Needed: 4,000 a year, one for each roof fan.

- Job: keep water and dust from passing between a sheet-steel hood and the plastic frame beneath it (IP54).
- Datum: the hood's centre. The frame's flat top runs from 146.5 to 161.6 mm from the centre on each side, with 16 mm radii at its inner corners.
- The gap between hood and frame is fixed at 3.1 mm by metal stops.
- Four spigots, 11.4 mm in diameter, pass through the gap at (±150, ±150) mm and carry the hood's M4 screws.
- The hood comes off at every filter change, and the seal must come away with it and go back in place.
- The thin hood should not be bowed by a stiff seal.
- -10 to +55 °C.

A frame of soft closed-cell foam, self-adhesive on one face, stays on the hood when it is lifted. At 5 mm thick it is squeezed 38% in the 3.1 mm gap. At about 15 kPa its 13,900 mm² push with some 210 N, or 52 N for each screw, which spares the thin hood.

The band runs from 300 to 322 mm square, so it is 11 mm wide and its outer edge stays 0.6 mm inside the frame's.

The corners need care, because the spigots stand exactly where a sharp inner corner would fall. A 28 mm inner radius puts foam all round each one and leaves 5.7 mm between hole and inner edge. The holes are 11.8 mm, 0.2 mm clear of the spigots all round, and they also place the seal when the hood goes back on.

A steel-rule die cuts outline, opening and holes together.

The model, in build123d:

```python
"""Hood seal."""

from build123d import *

SCREW_PITCH = 300
FOAM_T = 5
SEAL_OUT, SEAL_IN, SEAL_OUT_R, SEAL_IN_R, SPIGOT_HOLE = 322, 300, 5, 28, 11.8


def grid(dx, dy, nx=2, ny=2):
    return [(p.position.X, p.position.Y) for p in GridLocations(dx, dy, nx, ny)]


POSTS = grid(SCREW_PITCH, SCREW_PITCH)

with BuildPart() as seal:
    with BuildSketch():
        RectangleRounded(SEAL_OUT, SEAL_OUT, SEAL_OUT_R)
        RectangleRounded(SEAL_IN, SEAL_IN, SEAL_IN_R, mode=Mode.SUBTRACT)
        with Locations(POSTS):
            Circle(SPIGOT_HOLE / 2, mode=Mode.SUBTRACT)
    extrude(amount=FOAM_T)

result = seal.part
```
